- Backs up a small touchscreen behind a modem's front and takes the finger's push to the tray.
- Datum: middle of the screen, on its back face; x right, y rear, z up (mm).
- Screen: 25 wide, 26.6 high, with a socket 6 x 11 standing out of the middle of its back. Firm foam, 0.7 when squeezed, goes between.
- Tray: two M3 seats with their tops at z=−13.85, at x=2, y=15.8 and 37.8.
- Rack-ear screws, M4, may reach in from the left as far as x=−8.2, at z=±12.5, y=14.3 and 39.3.
- Load: 50 N anywhere on the 22.8 mm square glass.
- Needed: 50,000 a year.

A simple angle joins a vertical screen to two seats on the floor. I make it of galvanised steel, 1.5 mm, in a progressive die.

The upright stands 0.7 behind the screen, is 22 wide and ends level with the screen's top. A 6.4 x 11.4 opening lets the socket through and locates the screen. The foot is only 18 wide and shifted 2 mm to the right, which keeps it 1.2 mm clear of the longest ear screw.

The foot is weakest at its first screw hole, where 14.6 mm of width remains. A 50 N push in the middle acts 13.1 mm above it: 655 N·mm on 5.5 mm³ is 120 MPa. At the glass's upper edge the lever grows to 24.5 mm and the stress to about 220 MPa. That is near yield for this sheet, so I would test that corner before release.

The part in CadQuery (millimetres):

```python
"""Screen carrier. An angle on two standoffs, which takes a finger's push to the tray.

The origin is the middle of the modem's underside; the brief's datum lies at x=-205, y=-36.8, z=21.85. The axes point the same way.
"""

import cadquery as cq

D = 80
H = 43.7
FRONT = -D / 2
MID = H / 2
T = 1  # case sheet
SCREEN_X = -205
STANDOFF_H = 8
SCREW_HOLE = 3.4
BRACKET_T, BRACKET_R = 1.5, 1.2  # sheet and inside bend radius
LCD, LCD_T, SOCKET = (25, 26.6), 2.2, (6, 11)
CUSHION_GAP = 0.7
SOCKET_CUT = (SOCKET[0] + 0.4, SOCKET[1] + 0.4)  # locates the screen
CARRIER_Y, CARRIER_W, CARRIER_FOOT = FRONT + T + LCD_T + CUSHION_GAP, 22, 18  # the foot keeps clear of the ear's screws
CARRIER_X = SCREEN_X + (CARRIER_W - CARRIER_FOOT) / 2
CARRIER_SCREWS = [(CARRIER_X, y) for y in (-21, 1)]


def block(xs, ys, zs):
    """A box between two x, two y and two z."""
    size = [abs(v[1] - v[0]) for v in (xs, ys, zs)]
    return cq.Workplane("XY").box(*size).translate(tuple(sum(v) / 2 for v in (xs, ys, zs)))


y, z, top = CARRIER_Y + BRACKET_T, STANDOFF_H + BRACKET_T, MID + LCD[1] / 2
foot_end = CARRIER_SCREWS[1][1] + 6

carrier = (
    cq.Workplane("YZ", origin=(CARRIER_X, 0, 0))
    .polyline([(CARRIER_Y, top), (CARRIER_Y, STANDOFF_H), (foot_end, STANDOFF_H), (foot_end, z), (y, z), (y, top)])
    .close()
    .extrude(CARRIER_FOOT / 2, both=True)
)
carrier = carrier.edges(cq.selectors.NearestToPointSelector((CARRIER_X, y, z))).fillet(BRACKET_R)
carrier = carrier.edges("<Y and <Z").fillet(BRACKET_R + BRACKET_T)

carrier = carrier.union(
    block((SCREEN_X - CARRIER_W / 2, SCREEN_X), (CARRIER_Y, y), (STANDOFF_H + BRACKET_R + 2 * BRACKET_T, top))
)
carrier = carrier.edges("(|Y and >Z) or (|Z and >Y)").fillet(2)

socket = (
    cq.Workplane("XY")
    .box(SOCKET_CUT[0], BRACKET_T, SOCKET_CUT[1])
    .edges("|Y")
    .fillet(0.5)
    .translate((SCREEN_X, CARRIER_Y + BRACKET_T / 2, MID))
)
screws = (
    cq.Workplane("XY", origin=(0, 0, STANDOFF_H))
    .pushPoints(CARRIER_SCREWS)
    .circle(SCREW_HOLE / 2)
    .extrude(BRACKET_T)
)

result = carrier.cut(socket).cut(screws)
```
